One part carries everything in a 1.3 kW servo drive, takes its heat and bolts to the cabinet. Positions are (x up from the foot, d forward from the cabinet plate); z runs across from the board-side flank.

- Cabinet: M5 at x 5 and 155, z 5.5 and 79.5.
- Circuit board: face z 35.6; M3 at (19, 16), (141, 16), (14, 128), (116, 121).
- Power module, 40 W: 44.4 × 22 at (47, 65), M3 at (28, 65) and (66, 65). Rectifier, 10 W: 35 × 25 at (92, 65), M3 at its centre. Seats z 43.
- Board capacitors, 30 across, at (58, 106) and (92, 106), reach z 75.6 and must stay cool.
- Braking resistor, 60 W: seat z 48, M4 at (134, 18) and (134, 122).
- Fan, 60 square: centre (78, 44), seat z 63.5, M4 at 50 square.
- Thermistor: M3 at (40, 69.1), seat z 71.
- Plugs on the board: fan (40, 14) and thermistor (29, 14), up to z 52.1; resistor (59.6, 127.5), up to z 51.6.
- Foot: M3 at d 124, z 43.5.
- Earth: M4 at x 12, z 64 and 75.3, face d 149.3.
- Side covers end at z 44 and 51. Their walls are 2.5, with outer faces at x 0 and 160; they latch at foot and head, at d 16 to 35.5 and 96.5 to 116.
- 10,000 yearly.

Heat, earth and most fixings meet in this part, so it is one die casting in aluminium A380. A 4 mm deck stands forward from a 4.5 mm back plate and divides the drive. The board hangs on one side and the air runs on the other.

The module and rectifier press on two pads milled to z 43. Opposite them stand nine fins at 8.35 mm pitch, up to z 70. Under the fan they are cut down to 61.5, which leaves it 2 mm of air.

A bay in the deck, open to the front, lets the capacitors through. Between them and the resistor stands a 2.6 mm wall up to z 72, which screens them from its heat.

The two cabinet holes at the foot are open slots, so the drive can be set down on two loose screws. A gusset braces the earth post against the push of a screwdriver. Lips along both edges locate the covers.

The part in CadQuery (millimetres):

```python
"""Chassis. x and z are the brief's; its d runs toward -y."""

from math import radians, tan
import cadquery as cq

STOCK = 0.5  # what a casting has over its machined faces
DRAFT_OUT, DRAFT_IN, DRAFT_SHORT = 1, 2, 4
BOARD_T = 1.6
HEIGHT, DEPTH, WIDTH, WALL = 160, 150, 85, 2.5
SEAM_D, STRIP_LOW, STRIP_HIGH = 135, 44, 51
PARTING_Z, DECK_TOP, BACK_T, BACK_DRAFT = 45, 48, 4.5, 1.5
FIX_D, FIX_X, FIX_Z = 5.5, 5, 5.5  # M5 cabinet screws, 150 by 74 apart
FIN_FIRST, FIN_STEP, FINS, FIN_T, FIN_X, FIN_TOP = 19, 8.35, 9, 2.6, (7, 103), 70
FAN_AT = (78, 44)
FAN_PITCH = 50
FAN_Z = 63.5
BAY_X, BAY_D, LEAD_WINDOW = (41, 109), 89, (24, 46, 8, 20)  # openings in the deck
SHORT_FINS, BAFFLE, BAFFLE_TOP = 2, (109.6, 112.2, 88, 116), 72  # room for fingers at the fan's and the thermistor's plugs; a wall that keeps the resistor's heat off the capacitors
SENSOR_AT, SENSOR_Z = (40, FIN_FIRST + 6 * FIN_STEP), 71  # the thermistor's post, over the power module
LIP_D, LIP_H, LIP_PLAY = (40, 90), 2.5, 0.15  # lips inside the side covers' end walls
POSTS = ((19, 16), (141, 16), (14, 128), (116, 121))
POWER_Z = 34
MODULE_AT, MODULE_SCREWS, BRIDGE_AT, PAD_LEVEL = (47, 65), 38, (92, 65), 43
RESISTOR_AT, RESISTOR_SCREWS = (134, 70), 104
EARTH_X, EARTH_W, EARTH_Z, EARTH_FACE, EARTH_SCREWS = 12, 10.5, (59.5, 80), 149.3, (64, 75.3)
LUG_D, LUG_Z = 124, 43.5
POST_THREAD, FAN_THREAD, LUG_THREAD = 6.5, 11.5, 5  # tapped depths
LATCHES, LATCH_W = (16, 96.5), 19.5
LAP, BARB = 1.2, 0.5  # the outer leaf of a lap joint, and how far a hook catches
POWER_TOP = POWER_Z + BOARD_T
TOP = cq.Plane.named("XY")
FRONT = cq.Plane.named("XZ")  # the drive's front: x, z, depth
FOOT = cq.Plane(origin=(0, 0, 0), xDir=(0, -1, 0), normal=(-1, 0, 0))  # the drive's foot: depth, z, outward


def square(u, v, pitch):
    return [(u + a * pitch / 2, v + b * pitch / 2) for a in (-1, 1) for b in (-1, 1)]


def pads(boxes, w0, w1, draft=0, r=0, on=TOP):
    """Rectangles (u0, u1, v0, v1) on a plane, extruded from w0 to w1."""
    way = 1 if w1 > w0 else -1
    solids = []
    for u0, u1, v0, v1 in boxes:
        outline = cq.Sketch().rect(abs(u1 - u0), abs(v1 - v0))
        if r:
            outline = outline.vertices().fillet(r)
        middle = on.toWorldCoords(((u0 + u1) / 2, (v0 + v1) / 2, w0))
        plane = cq.Plane(middle, on.xDir, on.zDir * way)
        solids += cq.Workplane(plane).placeSketch(outline).extrude(abs(w1 - w0), taper=draft).solids().vals()
    return cq.Workplane(obj=cq.Compound.makeCompound(solids))


def pad(u0, u1, v0, v1, w0, w1, **how):
    return pads([(u0, u1, v0, v1)], w0, w1, **how)


def brick(x0, x1, d0, d1, z0, z1, **how):
    return pad(x0, x1, -d1, -d0, z0, z1, **how)


def plan(points):
    return [(x, -d) for x, d in points]


def prism(points, w0, w1, on=TOP):
    return cq.Workplane(on).workplane(offset=w0).polyline(points).close().extrude(w1 - w0)


def turned(profile, at=((0, 0),), on=TOP):
    """A profile of (radius, height), revolved about the plane's normal at each place."""
    one = cq.Workplane("XZ").polyline(profile).close().revolve(360, (0, 0), (0, 1)).val()
    return cq.Workplane(on).pushPoints(at).eachpoint(lambda loc: one.moved(loc), True)


def posts(at, d, w0, w1, draft=0, **how):
    return turned([(0, w0), (d / 2, w0), (d / 2 - abs(w1 - w0) * tan(radians(draft)), w1), (0, w1)], at, **how)


TAP_DRILL = {3: 2.5, 4: 3.3, 5: 4.2, 6: 5}
PITCH = {3: 0.5, 4: 0.7, 5: 0.8, 6: 1}


def tapped(at, m, w0, w1, on=TOP):
    """Blind holes, threaded from w0 to w1 and drilled three pitches further."""
    way, r = (1 if w1 > w0 else -1), TAP_DRILL[m] / 2
    floor = w1 + way * 3 * PITCH[m]
    return turned([(0, w0), (m / 2, w0), (m / 2, w1), (r, w1), (r, floor), (0, floor + way * r * tan(radians(31)))], at, on)


def cored(at, m, w0, way, on=TOP):
    """The tapered lead that a die's pin leaves for a tapped hole."""
    return posts(at, TAP_DRILL[m], w0, w0 + way * 2.8 * TAP_DRILL[m], draft=3, on=on)


def back_plate_face(z):
    return BACK_T - abs(z - PARTING_Z) * tan(radians(BACK_DRAFT))


MODULE_HOLES = [(MODULE_AT[0] + way * MODULE_SCREWS / 2, MODULE_AT[1]) for way in (-1, 1)]
RESISTOR_HOLES = [(RESISTOR_AT[0], RESISTOR_AT[1] + way * RESISTOR_SCREWS / 2) for way in (-1, 1)]
FAN_HOLES = square(*FAN_AT, FAN_PITCH)
HEAT_PADS = [(MODULE_AT[0] - 23.5, MODULE_AT[0] + 23.5, MODULE_AT[1] - 10.5, MODULE_AT[1] + 10.5), (BRIDGE_AT[0] - 17.5, BRIDGE_AT[0] + 17.5, BRIDGE_AT[1] - 12.5, BRIDGE_AT[1] + 12.5)]
DECK_FRONT, RESISTOR_BOSS_Z = SEAM_D - 2, 41


def chassis_fixings():
    """Two open slots at the foot and two holes at the head, with the relief between the back plate's feet."""
    cuts = pad(35, HEIGHT - 35, -5, WIDTH + 5, 0, 0.5, draft=30, on=FRONT)
    for z in (FIX_Z, WIDTH - FIX_Z):
        cuts = cuts.union(pad(-6, FIX_X, z - FIX_D / 2 - 0.2, z + FIX_D / 2 + 0.2, 0, BACK_T, draft=DRAFT_SHORT, on=FRONT))
        cuts = cuts.union(posts([(FIX_X, z), (HEIGHT - FIX_X, z)], FIX_D + 0.5, 0, BACK_T, draft=DRAFT_SHORT, on=FRONT))
    return cuts


def chassis_casting():
    lean = tan(radians(DRAFT_OUT))
    # Deck with a rim at each end, notched for the covers' latches
    part = brick(4, HEIGHT - 4, 2, DECK_FRONT, PARTING_Z, DECK_TOP, draft=DRAFT_IN)
    part = part.union(brick(4, HEIGHT - 4, 2, DECK_FRONT, PARTING_Z, STRIP_LOW, draft=DRAFT_SHORT))
    spans = [(2, LATCHES[0] - 0.2), (LATCHES[0] + LATCH_W + 0.2, LATCHES[1] - 0.2), (LATCHES[1] + LATCH_W + 0.2, SEAM_D - 0.2)]
    for rim, draft in ((STRIP_HIGH, DRAFT_IN), (STRIP_LOW, DRAFT_SHORT)):
        part = part.union(pads([(x0, x1, -d1, -d0) for d0, d1 in spans for x0, x1 in ((0, 4.5), (HEIGHT - 4.5, HEIGHT))], PARTING_Z, rim, draft))
    for d in LATCHES:
        for x, way in ((0, 1), (HEIGHT, -1)):
            barb = [(LAP - BARB, PARTING_Z), (5.5, PARTING_Z), (5.3, 43), (LAP + 0.3, 43), (LAP - BARB, PARTING_Z - 0.5)]
            part = part.union(prism([(x + way * u, z) for u, z in barb], d + 11, d + 16, on=FRONT))
    part = part.union(brick(0, 8.5, LUG_D - 4, LUG_D + 4, PARTING_Z, 40, draft=DRAFT_IN))
    for root, rim, tip in ((DECK_TOP, STRIP_HIGH, STRIP_HIGH + LIP_H), (PARTING_Z, STRIP_LOW, STRIP_LOW - LIP_H)):  # they locate the side covers along the height
        x = WALL + LIP_PLAY - abs(rim - root) * lean
        part = part.union(pads([(x0, x0 + WALL, -LIP_D[1], -LIP_D[0]) for x0 in (x, HEIGHT - x - WALL)], root, tip, DRAFT_OUT))
    for z0, z1 in ((PARTING_Z, DECK_TOP), (PARTING_Z, STRIP_LOW)):
        part = part.cut(brick(*BAY_X, BAY_D, DEPTH, z0, z1, draft=-DRAFT_SHORT, r=6))
        part = part.cut(brick(*LEAD_WINDOW, z0, z1, draft=-DRAFT_SHORT, r=2))
    # Back plate
    back = prism([(0, 0), (back_plate_face(0), 0), (BACK_T, PARTING_Z), (back_plate_face(WIDTH), WIDTH), (0, WIDTH)], 0, -HEIGHT, on=FOOT)
    back = back.intersect(
        prism([(0, PARTING_Z), (PARTING_Z * lean, 0), (HEIGHT - PARTING_Z * lean, 0), (HEIGHT, PARTING_Z), (HEIGHT - (WIDTH - PARTING_Z) * lean, WIDTH), ((WIDTH - PARTING_Z) * lean, WIDTH)],
              0, BACK_T, on=FRONT)
    )
    part = part.union(back).cut(chassis_fixings())
    # Fins, lowered under the fan, and the fan's posts
    fins = [(LEAD_WINDOW[1] + 1 if k < SHORT_FINS else FIN_X[0], FIN_FIRST + k * FIN_STEP) for k in range(FINS)]
    part = part.union(
        pads([(x, FIN_X[1], -d - FIN_T / 2, -d + FIN_T / 2) for x, d in fins], DECK_TOP, FIN_TOP, 1.5)
        .cut(brick(FAN_AT[0] - 32, FAN_AT[0] + 32, 8, FAN_AT[1] + 36, FIN_TOP, FAN_Z - 2, draft=3))
    )
    part = part.union(posts(plan(FAN_HOLES), 9, DECK_TOP, FAN_Z, draft=DRAFT_IN))
    part = part.cut(cored(plan(FAN_HOLES), 4, FAN_Z, -1))
    part = part.union(posts(plan([SENSOR_AT]), 7.5, DECK_TOP, SENSOR_Z, draft=DRAFT_OUT))
    part = part.cut(cored(plan([SENSOR_AT]), 3, SENSOR_Z, -1))
    part = part.union(brick(*BAFFLE, DECK_TOP, BAFFLE_TOP, draft=1.5))
    # Under the deck: board posts, heat pads and the resistor's bosses
    part = part.union(posts(plan(POSTS), 8, STRIP_LOW, POWER_TOP - STOCK, draft=3))
    part = part.union(pads([(x0, x1, -d1, -d0) for x0, x1, d0, d1 in HEAT_PADS], STRIP_LOW, PAD_LEVEL - STOCK, DRAFT_SHORT, 2))
    part = part.union(posts(plan(RESISTOR_HOLES), 8.5, STRIP_LOW, RESISTOR_BOSS_Z, draft=DRAFT_SHORT))
    # Earth post
    x0, x1, behind = EARTH_X - EARTH_W / 2, EARTH_X + EARTH_W / 2, DEPTH - WALL - 0.5
    for top, draft in ((DECK_TOP, DRAFT_IN), (STRIP_LOW, DRAFT_SHORT)):
        part = part.union(brick(x0 - 0.9, x1 + 0.9, DECK_FRONT - 2, behind - 1, PARTING_Z, top, draft=draft))
    part = part.union(
        brick(x0 - 0.9, x1 + 0.9, 141.5, behind + 2, PARTING_Z, EARTH_Z[1], draft=1.5)
        .cut(brick(0, 2 * EARTH_X, behind, DEPTH, 0, WIDTH))
    )
    part = part.union(  # gusset against the screwdriver's push
        brick(EARTH_X - 1.8, EARTH_X + 1.8, 120, 143, DECK_TOP, 61, draft=1.5)
        .cut(prism([(121, DECK_TOP), (142, 61), (119, 62), (119, DECK_TOP)], 0, -2 * EARTH_X, on=FOOT))
    )
    return part.union(pad(x0, x1, *EARTH_Z, behind, EARTH_FACE, draft=DRAFT_SHORT, r=1, on=FRONT))


result = (
    chassis_casting()
    .cut(pads([(x0 - 1, x1 + 1, -d1 - 1, -d0 + 1) for x0, x1, d0, d1 in HEAT_PADS], PAD_LEVEL, PAD_LEVEL - 1))
    .cut(posts(plan(POSTS), 9, POWER_TOP, POWER_TOP - 1))
    .cut(tapped(plan(POSTS), 3, POWER_TOP, POWER_TOP + POST_THREAD))
    .cut(posts(plan([*MODULE_HOLES, BRIDGE_AT]), 3, PAD_LEVEL, DECK_TOP))
    .cut(posts(plan(RESISTOR_HOLES), 4, RESISTOR_BOSS_Z, DECK_TOP))
    .cut(tapped(plan(FAN_HOLES), 4, FAN_Z, FAN_Z - FAN_THREAD))
    .cut(tapped(plan([SENSOR_AT]), 3, SENSOR_Z, SENSOR_Z - POST_THREAD))
    .cut(posts([(EARTH_X, z) for z in EARTH_SCREWS], 4, EARTH_FACE, 141, on=FRONT))
    .cut(tapped([(LUG_D, LUG_Z)], 3, 0, -LUG_THREAD, FOOT))
)
```
